The rear half of a motor's connection housing is yours. Datum: the seam with the front half, and the shaft axis; depths run rearward.

The front half is 50.8 mm square with a tower 40.6 mm wide, its top 60.5 mm above the axis. A lip 1.1 mm wide and 1.5 mm high runs round its inside and projects past the seam. It has M3 threads, 6.5 mm deep, 21.4 mm off both centre lines at all four corners.

A receptacle is already screwed loosely to the tower's top, wired, when your part goes on from behind. Its axis is 6.6 mm deep, its shell 23.8 mm across and its gasket 29.6 mm across and 1 mm thick. Two of its M2.5 screws fall to you, 20.9 mm deep and 14.3 mm either side of centre.

Encoder and leads reach 17 mm deep. Free room ends at 38 mm. Dusty air; 800 a year.

The cover cannot pass a closed hole over a fitted receptacle. So its 24.6 mm opening has straight sides that run out to the seam, and so does the 0.8 mm recess that squeezes the gasket.

It is 24 mm deep with a 2.4 mm back, which gives the leads 21.6 mm. The rebate for the lip is 1.7 mm deep and has 0.1 mm of play at the side; 1.2 mm of side wall remains outside it. The tower's roof is 10 mm thick to hold 6.5 mm of M2.5 thread in blind holes.

I mill it from 6061-T6 bar, since the rebate, threads and sealing face would need cutting on a casting too. The pocket's inside corners have radii of 6.5 mm. M3 × 25 screws run through the corners from behind, with their heads sunk 3.4 mm, and take 4.4 mm of thread.

The part in FreeCAD (millimetres):

```python
"""Housing cover."""

import math

import FreeCAD as App
import Part
from FreeCAD import Vector

PITCH = {2: 0.4, 2.5: 0.45, 3: 0.5, 4: 0.7}
CLEAR = {2: 2.4, 2.5: 2.9, 3: 3.4}
SIDE = 50.8
HALF = SIDE / 2
CORNER = 21.4  # corner screws, from the axis
PLATE_T = 5.6
BASE_T, COVER_T, EDGE_CHAMFER = 11.4, 24, 0.3
TOWER_HALF, TOWER_TOP, TOWER_R, SHOULDER_R, HOUSING_CORNER_R = 20.3, 60.5, 2.4, 4, 1
BACK_T = 2.4
ROOM_HALF, ROOM_FLAT, TOWER_ROOM_HALF, ROOM_TOP, ROOM_R, ROOM_KNEE_R = 23, 14, 17.4, 50.5, 6.5, 5
LIP_W = 1.1
LIP_PLAY = 0.1
REBATE_H = 1.7
CBORE_D = 6
CBORE_H = 3.4
SEAM_X = -PLATE_T - BASE_T
SOCKET_X = -23.6
FLANGE_HOLES = 28.6
PANEL_HOLE_D = 24.6
FLANGE_THREAD_L, FLANGE_DRILL_L = 6.5, 8
RECESS_D = 32
RECESS_H = 0.8


def from_behind(points):
    return [(-x, y) for x, y in points]


def mirrored(corners):
    """A right half, from the bottom up, closed by its mirror image."""
    return corners + [(-x, y, r) for x, y, r in reversed(corners)]


FRONT_CORNERS = [(CORNER, CORNER), (-CORNER, -CORNER)]
REAR_CORNERS = from_behind(FRONT_CORNERS)
FLANGE_SCREWS = [(x * FLANGE_HOLES / 2, y * FLANGE_HOLES / 2) for x in (1, -1) for y in (1, -1)]
HOUSING_OUTLINE = mirrored([(HALF, -HALF, HOUSING_CORNER_R), (HALF, HALF, HOUSING_CORNER_R), (TOWER_HALF, HALF, SHOULDER_R), (TOWER_HALF, TOWER_TOP, TOWER_R)])
ROOM_OUTLINE = mirrored([(ROOM_FLAT, -ROOM_HALF, ROOM_R), (ROOM_HALF, -ROOM_FLAT, ROOM_R), (ROOM_HALF, ROOM_FLAT, ROOM_R),
                         (TOWER_ROOM_HALF, ROOM_FLAT + ROOM_HALF - TOWER_ROOM_HALF, ROOM_KNEE_R), (TOWER_ROOM_HALF, ROOM_TOP, ROOM_R)])
ALL_CORNERS = FRONT_CORNERS + REAR_CORNERS


def rounded(corners, grow=0):
    """The face of an outline with a radius at each corner."""
    points = [Vector(x, y, 0) for x, y, r in corners]
    arcs = []
    for i, point in enumerate(points):
        radius = corners[i][2]
        back = (points[i - 1] - point).normalize()
        ahead = (points[(i + 1) % len(points)] - point).normalize()
        half_angle = back.getAngle(ahead) / 2
        setback = radius / math.tan(half_angle)
        middle = (back + ahead).normalize() * (radius / math.sin(half_angle) - radius)
        arcs.append((point + back * setback, point + middle, point + ahead * setback))
    edges = []
    for i, arc in enumerate(arcs):
        edges.append(Part.LineSegment(arcs[i - 1][2], arc[0]).toShape())
        edges.append(Part.Arc(*arc).toShape())
    face = Part.Face(Part.Wire(edges))
    return face.makeOffset2D(grow) if grow else face


def counterbore(point, direction, radius, depth, cbore_radius, cbore_depth):
    """The cutters of a counterbored hole."""
    return [Part.makeCylinder(radius, depth, point, direction),
            Part.makeCylinder(cbore_radius, cbore_depth, point, direction)]


def tapped(point, direction, size, thread_l, drill_l):
    """The cutters of a blind tapped hole."""
    return counterbore(point, direction, (size - PITCH[size]) / 2, drill_l, size / 2, thread_l)


def slot(d, depth, z):
    """A round opening in the tower's top face, on the receptacle's axis and open to the seam."""
    r = d / 2
    left, right = Vector(-r, TOWER_TOP, z), Vector(r, TOWER_TOP, z)
    sides = Part.makePolygon([left, Vector(-r, TOWER_TOP, z - d), Vector(r, TOWER_TOP, z - d), right])
    arc = Part.Arc(right, Vector(0, TOWER_TOP, z + r), left).toShape()
    return Part.Face(Part.Wire(sides.Edges + [arc])).extrude(Vector(0, -depth, 0))


cover = rounded(HOUSING_OUTLINE).extrude(Vector(0, 0, COVER_T))
rims = [e for e in cover.Edges if abs(e.CenterOfMass.z) < 1e-4 or abs(e.CenterOfMass.z - COVER_T) < 1e-4]
cover = cover.makeChamfer(EDGE_CHAMFER, rims)
cover = cover.cut(rounded(ROOM_OUTLINE).extrude(Vector(0, 0, COVER_T - BACK_T)))
cover = cover.cut(rounded(ROOM_OUTLINE, LIP_W + LIP_PLAY).extrude(Vector(0, 0, REBATE_H)))

for x, y in ALL_CORNERS:
    for cutter in counterbore(Vector(x, y, COVER_T), Vector(0, 0, -1), CLEAR[3] / 2, COVER_T + 1, CBORE_D / 2, CBORE_H):
        cover = cover.cut(cutter)

socket_z = SEAM_X - SOCKET_X
for d, depth in ((PANEL_HOLE_D, TOWER_TOP - ROOM_TOP + 1), (RECESS_D, RECESS_H)):  # open to the seam: the cover slides on past the wired receptacle
    cover = cover.cut(slot(d, depth, socket_z))

for x, y in FLANGE_SCREWS:
    if y < 0:
        for cutter in tapped(Vector(x, TOWER_TOP, socket_z - y), Vector(0, -1, 0), 2.5, FLANGE_THREAD_L, FLANGE_DRILL_L):
            cover = cover.cut(cutter)

result = cover.removeSplitter()
Part.show(result)
```
